Both front wheels of a field robot must steer together. Their steering arms carry ball joints whose centres are 204 mm apart when the wheels point straight ahead; take one centre as datum and the line between them as the axis.

Each bought ball end has an M5 stud, 10 mm long, which starts 14 mm from the ball's centre. A jam nut 2.5 mm thick goes between ball end and part. Toe is set by screwing the ends in or out. The servo can push or pull with 100 N. At mid-length a joint 16 mm in diameter turns with its axis 23 mm below ours. Stones, dust, damp. One per year, plus whatever spares the students turn themselves.

The length follows from the joints: 204 less twice 17.5 mm, for ball end, nut and 1 mm of room to set the toe, leaves 169 mm. I turn it from 8 mm 6061 bar, faced and tapped M5 at both ends.

Buckling does not set the diameter. With I = 201 mm⁴ over 204 mm the rod holds π² x 69,000 x 201 / 204² = 3.3 kN, against 100 N. The thread does: 8 mm leaves 1.5 mm of wall round M5. It also leaves 11 mm between the rod and the turning joint below.

The threads are 11 mm deep. With the nut against the rod and the centres at 204 mm, 6.5 mm of stud is engaged, 1.3 diameters. The room for the toe costs 1 mm of thread at each end, but without it, at 171 mm, the ends only screw out: the nut fills the 2.5 mm between ball end and rod, so the centres never come closer than 204 mm. At 169 mm each end can go 1 mm further in, which brings the centres down to 202 mm. The end edges are chamfered 0.4 mm. Any small lathe can make a spare.

CAD program (FreeCAD, mm):

```python
"""Tie rod. Its axis is z; z = 0 is an end face, 17.5 from the centre of the ball at that end."""

import FreeCAD as App
import Part
from FreeCAD import Vector

Z = Vector(0, 0, 1)
PITCH = {2: 0.4, 3: 0.5, 4: 0.7, 5: 0.8, 6: 1, 8: 1.25}
THIN_NUT_H = {4: 2, 5: 2.5}
LEAD_IN = 0.4
KINGPIN_X = 120
TIE_POINT = (-18, -52)
LINK_D = 8
EYE_NECK = 14
EYE_STUD = 10
TOE_ROOM = 1  # each ball end can go this much further in
ROD_START = EYE_NECK + THIN_NUT_H[5] + TOE_ROOM  # a jam nut keeps each ball end set
TIE_L = 2 * (KINGPIN_X + TIE_POINT[0])


def core(d):
    return round(d - PITCH[d], 1)


def barrel(d, length):
    """A plain round piece with broken edges."""
    piece = Part.makeCylinder(d / 2, length)
    rims = [e for e in piece.Edges if isinstance(e.Curve, Part.Circle)]
    return piece.makeChamfer(LEAD_IN, rims)


def tapped(at, way, d, depth):
    """The thread and the deeper core hole of a tapped hole."""
    thread = Part.makeCylinder(d / 2, depth, at, way)
    return thread.fuse(Part.makeCylinder(core(d) / 2, depth + 2 * PITCH[d], at, way))


def end_taps(length, d, depth):
    return [tapped(Vector(0, 0, 0), Z, d, depth), tapped(Vector(0, 0, length), -Z, d, depth)]


def link_taps(centres):
    return end_taps(centres - 2 * ROD_START, 5, EYE_STUD + 1)


def link_rod(centres):
    rod = barrel(LINK_D, centres - 2 * ROD_START)
    return rod.cut(link_taps(centres)).removeSplitter()


result = link_rod(TIE_L)
Part.show(result)
```
